Crossed rollers in a robot joint's output bearing must not rub on each other. This piece sits between each pair.
- Rollers: 42, each 3 mm in diameter and 2.9 mm long, on a 50 mm circle. Neighbouring axes cross at right angles, and their surfaces come within 0.73 mm of each other.
- The raceways form a channel 3 mm square, standing on its corner.
- Pieces and rollers are fed in turn through a 5 mm round hole.
- The full train should keep about 1 mm of total play, for loading and swelling.
- The piece must stay in place between its rollers without any other guide.
- It slides in gear grease at 0 to 40 °C and carries no bearing load.
- 126,000 a year.

At 126,000 a year, sliding in grease with no real load, this is a moulded polyamide piece: PA6.

The web measures 0.7 mm from one saddle's lowest line to the other's. Against the 0.73 mm gap that leaves about 0.026 mm each, or 1.1 mm over 42 pieces, which is the play asked for. It holds only if the webs come out true: a common moulding tolerance of ±0.05 mm could shift it by 2.1 mm and leave no room for the last roller. So the mould is corrected after the first shots, until 42 webs add up to 29.4 ±0.2 mm.

Each face has a cylindrical saddle of 1.6 mm radius, slightly wider than the roller's 1.5 mm. The two saddles cross at right angles, as the rollers do, so the rollers themselves hold the piece in position while the play is spread over the train. Its rims stand 1.5 mm apart over both faces. If all the play gathers at one piece, its rollers stand 1.8 mm apart and let go of it. The channel then keeps it from turning crosswise, but only just: the piece measures 3.04 mm over its rounded corners, against 3 mm. Corners of 0.4 mm, for which the channel has room, would make that 3.2 mm; they should be changed before the mould is cut.

The outline is a 2.5 mm square with 0.6 mm corners. It clears the 3 mm channel and passes the loading hole. A 1 mm hole goes through the web. Both saddles open along the mould's pull, so two plain halves, parted at the web, form the piece, with the gate on one side.

CAD program (build123d, mm):

```python
"""Roller spacer. Origin: middle of the web, z along the raceway. Its two saddles cross like the rollers."""

from build123d import *

SPACER_W, SPACER_R, SPACER_WEB, SADDLE_R, SPACER_HOLE = 2.5, 0.6, 0.7, 1.6, 1  # the whole train has 1.1 of play, for loading and swelling

with BuildPart() as spacer:
    with BuildSketch():
        RectangleRounded(SPACER_W, SPACER_W, SPACER_R)
        Circle(SPACER_HOLE / 2, mode=Mode.SUBTRACT)
    extrude(amount=SPACER_WEB / 2 + SADDLE_R / 4, both=True)
    with Locations((0, 0, SPACER_WEB / 2 + SADDLE_R)):
        Cylinder(SADDLE_R, 2 * SPACER_W, rotation=(90, 0, 0), mode=Mode.SUBTRACT)
    with Locations((0, 0, -SPACER_WEB / 2 - SADDLE_R)):
        Cylinder(SADDLE_R, 2 * SPACER_W, rotation=(0, 90, 0), mode=Mode.SUBTRACT)

result = spacer.part
```
